Along each side of a reception robot's battery lid runs a 12 mm aluminium rail, held at two points by this part. Take the lid's flat top at the post's screw hole as datum: the hole is 4 mm wide in 3 mm ABS and is reached from below. The rail's axis lies 33 mm outboard and 9 mm up, beyond the lid's side, which ends 24 mm outboard with a rounded edge. A hand that leans on the rail or pulls it puts up to 50 N on each post. It is wiped clean with the rest of the robot. With four to a robot, the yearly need is 120.

The post reaches over the lid's edge and grips a round rail, with its screw hidden below. At 120 a year a mould for such a small hook-shaped piece isn't worth buying, so it is printed in PA12.

It is 12 mm thick and ends in an eye 18 mm across. The 12.3 mm bore leaves 0.15 mm round the rail for adhesive and 2.85 mm of wall. The foot runs 10 mm inboard of the screw. When someone pulls the rail up, the post turns about that heel and the screw holds 50 × 43/10 = 215 N.

A 2.8 mm hole, 11.5 deep, takes a 3.5 mm tapping screw with 10 mm of grip. Above the screw the post is 13.7 mm high. There, 50 N at 33 mm gives about 6 MPa, which is little for PA12.

CAD program (CadQuery, mm):

```python
"""Rail post."""

import cadquery as cq

LID_TOP = 298
RAIL_D = 12
RAIL_AT = (183, 307)
RAIL_SCREW_X = 150

eye = (RAIL_AT[0] - RAIL_SCREW_X, RAIL_AT[1] - LID_TOP)
p = (
    cq.Workplane("XZ")
    .polyline([(-10, 0), (eye[0], 0), (eye[0], 2 * eye[1]), (-5, 13), (-10, 8)])
    .close()
    .extrude(6, both=True)
)
p = p.union(cq.Workplane("XZ").moveTo(*eye).circle(eye[1]).extrude(6, both=True))
p = p.cut(cq.Workplane("XZ").moveTo(*eye).circle(RAIL_D / 2 + 0.15).extrude(6, both=True))
p = p.cut(cq.Workplane("XY").circle(2.8 / 2).extrude(11.5))

result = p
```
